- Job: tie together the two long rails of a three-wheeled sweeper's frame. Two of the three members also carry the steering.
- Rails: flat inner faces 306 mm each side of the centre line; undersides 380 mm and tops 420 mm above ground.
- Plates lie across the tops and undersides of rails and members alike, so these faces must be flush.
- Brackets and a floor plate join the member's front and rear faces, which must be flat.
- Worst load: 4.3 kN, up or down, at mid-span. It comes from the front wheel's weight and from braking with 1,760 N at the road, shared by two members 220 mm apart.
- Outdoors, in rain and road dirt.
- 900 a year.

The member is a beam between two rails, with something attached to each of its four sides. A square tube gives four flat faces, and a 40 mm one comes flush with the rails above and below.

With the whole load taken at mid-span, the moment is 4,300 N × 612 mm / 4 = 658 N m. A 40 × 40 × 3 mm tube has a section modulus of about 4,660 mm³, so it sees some 140 MPa. S235 yields at 235, and it welds readily to the rails.

The tube is sawn square to 612 mm, the distance between the rails. It has no holes, so all three members are the same piece and can go in either way round.

The part in CadQuery (millimetres):

```python
"""Cross member, drawn standing on end: z runs along the tube, from one rail's inner face (z = 0) to the other's."""

import cadquery as cq

TUBE = 40
TUBE_WALL = 3
INNER_Y = 306


def box_tube(length, size=TUBE, wall=TUBE_WALL):
    outside = cq.Workplane("XY").rect(size, size).extrude(length).edges("|Z").fillet(2 * wall)
    inside = (
        cq.Workplane("XY")
        .rect(size - 2 * wall, size - 2 * wall)
        .extrude(length)
        .edges("|Z")
        .fillet(wall)
    )
    return outside.cut(inside)


def make_cross_member():
    return box_tube(2 * INNER_Y)


result = make_cross_member()
```
